We need the rear wall of a robot's hip block, which carries the drive that swings the leg sideways with up to 35 N m. Sizes are from that drive's axis, angles from the horizontal. The block is a barrel of 71 mm outside diameter. On its open end it has four M3 threads on a 63.6 mm circle, at 25°, 155°, 235° and 305°, and 3 mm dowels on the same circle at 0° and 180°, which stand out 3 mm. A second pivot at the block's far end must line up with the drive.

The drive's mounting face lies level with the block's end. It has a centring nose of 41 mm diameter, 1.2 mm high, and six M3 threads on a 49 mm circle, every 60° from 0°. Its 38 mm output turns just beyond the nose, and the leg's yoke sweeps past 7.5 mm beyond the mounting face. 1,000 pieces a year.

The space between block and yoke settles the thickness. An M3 head is 3 mm high and I want 2.3 mm of metal under it, which makes 5.3 mm. A 5.5 mm plate sinks the heads just below its surface and leaves 2 mm to the moving yoke.

The plate is a 71 mm disc, flush with the barrel. A 41.04 mm bore fits the drive's nose and lets the output turn inside it. The dowel holes set that bore in line with the far pivot, and they also take the torque: 35 / 0.0636 = 550 N on each dowel, or 61 MPa on 3 x 3 mm of plate. The four screws into the block only clamp. The six into the drive pass its torque to the plate by friction: that takes 35 / 0.0245 = 1,430 N, and at 3 kN each they hold 6 x 3,000 x 0.15 = 2,700 N.

Two rings of sunk screws leave little metal: about 1 mm between a head's recess and the bore, and 0.75 mm at the rim, which the edge's 0.4 mm chamfer thins to 0.35 mm at the surface. That and the dowels' pressure call for 7075. It is milled from plate, so that bore and dowel holes are cut together.

CAD program (FreeCAD, mm):

```python
"""Hip plate. The block's rear wall, which carries the drive; two dowels put it in line with the pivot at the block's far end and take the drive's torque.
The drive's axis is y, z is up, and the block's end lies at y = 27.5."""

import math
import FreeCAD as App
import Part
from FreeCAD import Vector

CLEARANCE = {2: 2.4, 2.5: 2.9, 3: 3.4, 4: 4.5, 5: 5.5}
HEAD = {2: 3.8, 2.5: 4.5, 3: 5.5, 4: 7, 5: 8.5}
DOWEL_D = 3
PRESS = 0.02
SLIP = 0.04
LEAD = 0.4
SIX = (0, 60, 120, 180, 240, 300)

NOSE_D = 41
MOUNT_CIRCLE = 49
MOUNT_T, MOUNT_GRIP = 5.5, 2.3  # a wall that a drive's front is screwed to, and its metal under the screws' heads
HIP_R = 35.5
HIP_REAR = 27.5
HIP_LOBE_CIRCLE = 63.6
HIP_LOBES = (25, 155, 235, 305)
HIP_DOWELS = (0, 180)


def polar(d, angles):
    return [(d / 2 * math.cos(math.radians(a)), d / 2 * math.sin(math.radians(a))) for a in angles]


def pin(d, low, high, x=0, z=0):
    """A round body along y, d across."""
    return Part.makeCylinder(d / 2, high - low, Vector(x, low, z), Vector(0, 1, 0))


def bore(points, d):
    """A plain hole through the plate at each point."""
    return [pin(d, HIP_REAR - 1, HIP_REAR + MOUNT_T + 1, x, z) for x, z in points]


def counterbored(points, m):
    """A screw's seat at each point: the clearance hole below it and room for the head above."""
    heads = [pin(HEAD[m] + 0.4, HIP_REAR + MOUNT_GRIP, HIP_REAR + MOUNT_T + 1, x, z) for x, z in points]
    return bore(points, CLEARANCE[m]) + heads


plate = pin(2 * HIP_R, HIP_REAR, HIP_REAR + MOUNT_T)
plate = plate.makeChamfer(0.4, [e for e in plate.Edges if e.CenterOfMass.y > HIP_REAR + MOUNT_T - 0.01])

# The drive's nose is the pilot
plate = plate.cut(bore([(0, 0)], NOSE_D + SLIP)[0])
mouth = [e for e in plate.Edges
         if isinstance(e.Curve, Part.Circle) and e.CenterOfMass.y < HIP_REAR + 0.01 and e.Curve.Radius < HIP_R - 1]
plate = plate.makeChamfer(LEAD, mouth)

holes = counterbored(polar(MOUNT_CIRCLE, SIX), 3)
holes += counterbored(polar(HIP_LOBE_CIRCLE, HIP_LOBES), 3)
holes += bore(polar(HIP_LOBE_CIRCLE, HIP_DOWELS), DOWEL_D + PRESS)
for hole in holes:
    plate = plate.cut(hole)

result = plate
Part.show(result)
```
